Each of a drone's six folding arms swings on one of these, so 240 are needed a year. It passes through two fork cheeks, 53 mm over their outer faces and reamed to 12 mm, and through two flanged bronze bushes between them, whose flanges are 21 mm across. A disc washer 2.2 mm high and an M8 lock nut, 9.2 mm high, go on the far end. In flight the arm's 200 N·m can pull on it with up to 7.5 kN across its axis. When the latch is released, the joint's friction must hold an arm whose weight gives 13 N·m. It is tightened from the near end with a 6 mm hexagon key.

The pin is both a bearing and a clamp bolt. For 16 N·m of friction on two flanges at a mean radius of 8.3 mm, with a friction coefficient of 0.12, the nut must pull 16 / (2 × 0.12 × 0.0083) = 8 kN. On the M8 thread's 36.6 mm² that is 220 MPa, held for life, so it is turned from quenched and tempered 42CrMo4.

The shank is 11.97 mm in diameter and 52 mm long. That is 1 mm less than the fork's width, so the nut squeezes the cheeks onto the bushes and doesn't bottom on the pin's shoulder.

A 6 mm hole, 42 mm deep from the head, makes most of it hollow. The tube section still has 84 mm², so 7.5 kN in double shear gives 45 MPa. The hexagon is broached into the mouth of the same hole. The head is 18 mm across and 5 mm high, and a black zinc flake coat keeps off rust.

CAD program (build123d, mm):

```python
"""Hinge pin. A hollow fitted bolt. Nut and disc washer press the cheeks on the bushes' flanges, for 16 N m of friction; an end arm's weight gives 13."""

from math import cos, radians, sin, sqrt, tan
from build123d import *

Z = Vector(0, 0, 1)


def circle_of(radius, count, start=0):
    return [(radius * cos(radians(a)), radius * sin(radians(a))) for a in (start + 360 * k / count for k in range(count))]


SLEEVE_D = 53
PIN_D = 12
PIN_HEAD, PIN_SHANK, PIN_L, PIN_THREAD = (18, 5), SLEEVE_D - 1, 66, (8, 13)
PIN_KEY = (6, 4, 42)  # socket for a 6 mm hexagon key: across flats, its depth, its hole's depth


def outline(points):
    """A face through (x, y) or (x, y, corner radius) points."""
    spots, runs = [Vector(p[0], p[1]) for p in points], []
    for k, (p, v) in enumerate(zip(points, spots)):
        if len(p) < 3:
            runs.append((v, None, v))
            continue
        a, b = (spots[k - 1] - v).normalized(), (spots[(k + 1) % len(spots)] - v).normalized()
        half = radians(a.get_angle(b)) / 2
        back = p[2] / tan(half)
        runs.append((v + a * back, v + (a + b).normalized() * (p[2] / sin(half) - p[2]), v + b * back))
    edges = []
    for (start, middle, end), following in zip(runs, runs[1:] + runs[:1]):
        if middle is not None:
            edges.append(Edge.make_three_point_arc(start, middle, end))
        if (following[0] - end).length > 1e-6:
            edges.append(Edge.make_line(end, following[0]))
    face = Face(Wire(edges))
    return face if face.normal_at().Z > 0 else -face


def prism(points, plane, start, end, mode=Mode.ADD):
    """Extrudes an outline on a plane from start to end along the plane's normal."""
    extrude(plane.offset(start) * outline(points), end - start, dir=plane.z_dir, mode=mode)


def hexagon(across, z0, z1, mode=Mode.ADD):
    prism(circle_of(across / sqrt(3), 6), Plane.XY, z0, z1, mode)


def rod(at, along, d, length, mode=Mode.ADD):
    add(Solid.make_cylinder(d / 2, length, Plane(at, z_dir=along)), mode=mode)


def hole(at, along, d, depth):
    rod(at, along, d, depth, Mode.SUBTRACT)


def turned(profile):
    """Revolves (radius, z) points about Z."""
    revolve(Plane.XZ * outline(profile), Axis.Z)


PIN_R, PIN_END_R, PIN_HEAD_R = PIN_D / 2 - 0.015, PIN_THREAD[0] / 2, PIN_HEAD[0] / 2
PIN_PROFILE = [(PIN_END_R - 1, PIN_L), (PIN_END_R, PIN_L - 1), (PIN_END_R, PIN_SHANK), (PIN_R - 0.5, PIN_SHANK), (PIN_R, PIN_SHANK - 0.5), (PIN_R, 0), (PIN_HEAD_R, 0),
               (PIN_HEAD_R, 1 - PIN_HEAD[1]), (PIN_HEAD_R - 1, -PIN_HEAD[1])]

h, (key, depth, drilled) = PIN_HEAD[1], PIN_KEY
with BuildPart() as pin:
    turned([(0, PIN_L), *PIN_PROFILE, (0, -h)])
    hole((0, 0, -h), Z, key, drilled)
    hexagon(key, -h, depth - h, Mode.SUBTRACT)

result = pin.part
```
